Two people lift a 37 kg underwater vehicle out of the pool by four grips on its sides. You're designing the grip.
- It mounts on an upright 4 mm aluminium plate, through two 9 mm holes 90 mm apart on a level line.
- Both faces of the plate can be reached.
- Worst load: 250 N straight up, along the plate, on one grip.
- Wet hands or thin gloves must get round it.
- It may stand out no more than 100 mm from the plate.
- It lives in pool and lake water and gets knocked about.
- Four a year.

A U of 8 mm stainless 316 rod does this in one piece, with no weld to corrode. It is bent on 12 mm radii, threaded M8 on both legs and passivated.

The legs stand 90 mm apart to suit the holes, which leaves 82 mm for the fingers. The bar's centre is 36 mm out, so 32 mm is free behind it. Each leg runs 16 mm back from the plate's outer face, enough for the plate and a lock nut inside; a thin nut outside clamps against it.

The weakest section is the thread just outside the outer nut. Half of 250 N acts there on a 32 mm lever: 4,000 N·mm on the 26.6 mm³ of an M8 root is 150 MPa. Annealed 316 yields at about 205 MPa, so the grip stays straight. A 6 mm rod would not, at roughly 390 MPa.

The model, in build123d:

```python
"""Handle."""

from functools import cache
from build123d import *

HANDLE_D = 8
HANDLE_SPAN = 90
HANDLE_OUT = 36
HANDLE_R = 12
HANDLE_TAIL = 16


def staple(d, span, start, out, radius):
    """A U of rod whose legs stand along z."""
    with BuildPart() as part:
        with BuildLine(Plane.XZ) as path:
            FilletPolyline((-span / 2, start), (-span / 2, out), (span / 2, out), (span / 2, start), radius=radius)
        with BuildSketch(Plane((-span / 2, 0, start))):
            Circle(d / 2)
        sweep(path=path.line)
    return part.part


@cache
def make_handle():
    return staple(HANDLE_D, HANDLE_SPAN, -HANDLE_TAIL, HANDLE_OUT, HANDLE_R)


result = make_handle()
```
